The operator steers a hanging tool post by two handles on cross bars. A pair of these parts joins the bars to the post, 120 a year.

Heights are from the post's lower pin, and x = 0 is the post's axis, negative towards the operator. The post is 60 mm square. Both cross bars are 30 mm square tube, centred at x = -190, at heights of 188 and 360. A control box, 150 long in this view, leans at 38° to level with its lower end towards the operator; the middle of its back is at x = -280, height 247. It rests on the pair too.

Someone may push with 150 N on each handle, up to 380 in front of the post's face, up, down or sideways.

The pair has to hold three things at fixed places, so I let the edges of one flat plate do it. The top edge lies at 345, under the upper bar. The lower edge lies at 203, on the lower bar. A slanted edge follows the box's back for 142 mm. In the welding jig, the cut shape itself sets the bars' heights and the box's lean. The edges are straight, so the jig needs stops that set where the bars and the box sit along them.

At the post each plate is 70 high and 5 thick. A vertical push gives 300 × 380 = 114 N m, half to each: 57,000 / 4,080 = 14 MPa, so S235 is plenty. Sideways, one thin plate would bend easily. Two, set 39 mm apart between centres, work as a couple with 2.9 kN in each, about 8 MPa. Each also bends across its own 5 mm, over the 145 mm that are free between post and bars: 150 × 145 / 2 = 10,900 N mm on 292 mm³, or 37 MPa. That makes some 45 MPa in all, the highest of these stresses and still far below the 235 MPa at which S235 yields.

The plate has a 64 mm round opening behind the bars; the depth left there is still more than at the post. Laser cutting makes all of it in one go.

The model, in CadQuery:

```python
"""Handle arm. From the post to both bars and under the button box. Drawn lying flat: y is the height over the post's lower pin, z the thickness"""

import math
import cadquery as cq

POST = 60
LOOP_SLANT = 38
BAR = 30
BAR_AT = -190
BAR_Z = (188, 360)
HANDLE_ARM_T = 5
BUTTON_BOX_AT = (-280, 247)


def sin(degrees):
    return math.sin(math.radians(degrees))


def cos(degrees):
    return math.cos(math.radians(degrees))


LOOP_START = BAR_AT - BAR / 2

under = [(BUTTON_BOX_AT[0] + s * cos(LOOP_SLANT), BUTTON_BOX_AT[1] + s * sin(LOOP_SLANT)) for s in (76, -66)]
top, low = BAR_Z[1] - BAR / 2, BAR_Z[0] + BAR / 2
arm = (
    cq.Workplane("XY")
    .polyline([(-POST / 2, top), (LOOP_START - 6, top), *under, (under[1][0] + 4, low), (BAR_AT + BAR, low), (-POST / 2, top - 70)])
    .close()
    .moveTo(BAR_AT + BAR, (top + low) / 2)
    .circle(32)
    .extrude(HANDLE_ARM_T)
)

result = arm
```
